- Product: an acid valve with a compression joint at each end; this nut squeezes two ferrules onto a 12.7 mm PFA tube.
- Datum: outer face of the valve's fixed 25.4 mm hexagon, x = 0, positive outward.
- Male thread on the port: M20 x 1.5, from the hexagon to x = 10.5, then a chamfer to x = 11.3.
- Ferrules: 17 mm across; the rear one's flat back is at x = 17.0 when the nut is finger-tight.
- Travel: 1 mm more with a spanner, and the fitter needs to see when it is done.
- Load: ferrule squeeze plus 109 N from the pressure up to 21 °C, falling to 28 N at 148 °C.
- Surroundings: acid fumes, fluid to 148 °C.
- Quantity: 4,000 a year.

The fitter's signal is the gap. Finger-tight, the nut stands 1 mm off the fixed hexagon; at 1.5 mm pitch, four flats close it, and the nut then stops against the hexagon.

From its open end the thread runs 12.5 mm, about 9.5 mm of it engaged. A plain room 18.4 to 18.2 mm across clears the ferrules, and the shoulder lies 16 mm deep. The end wall behind the shoulder is 3.2 mm thick and has a hole of about 13 mm for the tube.

The nut is 25.4 mm across flats, the same as the port's hexagon, so one spanner size serves for turning and holding. That leaves about 2.6 mm of wall over the thread at the flats.

PFA resists the fumes. It is moulded on an unscrewing core, with 0.6° of draft on the flats.

CAD program (build123d, mm):

```python
"""Tube nut. z = 0 is its open end, which stands at the brief's x = 1 when finger-tight; z runs outward.

HEX_TO and SHOULDER_X count from the middle of the valve, 19.7 inward of the brief's x = 0; VALVE_L is the whole length over both nuts.
"""

from math import cos, pi, radians, tan
from build123d import *

VALVE_L = 79.8
HEX_AF = 25.4
HEX_CORNERS = 28.6
HEX_TO = 19.7
PULL_UP = 1  # the tube nuts stand finger-tight; four more flats close this gap and swage the ferrules 0.36 a side
END_D = 20
SOCKET_D = 12.9
SHOULDER_X = 36.7
CROWN_D = 24
TUBE_NUT_X, NUT_DRAFT = HEX_TO + PULL_UP, 0.6
TUBE_THREAD_L = 12.5


def slope(length, angle):
    return length * tan(radians(angle))


def turned(*points, axis=Axis.Z):
    """A round piece from its half section, given as (radius, place along the axis)."""
    with BuildPart() as part:
        with BuildSketch(Plane.XZ):
            Polygon(*(points if axis == Axis.Z else [p[::-1] for p in points]), align=None)
        revolve(axis=axis)
    return part.part


def hexagon(across, corners):
    with BuildSketch() as sketch:
        RegularPolygon(across / 2, 6, major_radius=False)
        fillet(sketch.vertices(), (across / cos(pi / 6) - corners) / 2 / (1 / cos(pi / 6) - 1))
    return sketch.sketch


def cap_bore(thread_d, thread_l, depth, height):
    """The inside of a cap nut: thread, plain room, shoulder and the hole for the tube."""
    r, hole = thread_d / 2, SOCKET_D / 2
    return turned((0, 0), (r, 0), (r, thread_l), (r - 0.8, thread_l), (r - 0.9, depth), (hole + 0.05, depth), (hole, height), (0, height))


def hex_nut(across, corners, height, bevel, bore, crown_h=0, inset=0.6):
    """A moulded nut whose corners are bevelled at the far end, with or without a round crown."""
    top, rim = height - crown_h, across / 2 - inset
    with BuildPart() as nut:
        with BuildSketch():
            add(hexagon(across, corners))
        extrude(amount=top, taper=NUT_DRAFT)
        add(turned((0, 0), (rim + 4, 0), (rim + 4, top - slope(4, bevel)), (rim, top), (0, top)), mode=Mode.INTERSECT)
        if crown_h:
            with BuildSketch(Plane.XY.offset(top)):
                Circle(CROWN_D / 2)
            extrude(amount=crown_h, taper=2)
            fillet(nut.edges().sort_by(Axis.Z)[-1], 0.8)
        add(bore, mode=Mode.SUBTRACT)
    return nut.part


length = VALVE_L / 2 - TUBE_NUT_X

result = hex_nut(HEX_AF, HEX_CORNERS, length, 40, cap_bore(END_D, TUBE_THREAD_L, SHOULDER_X - TUBE_NUT_X, length), inset=1.4)
```
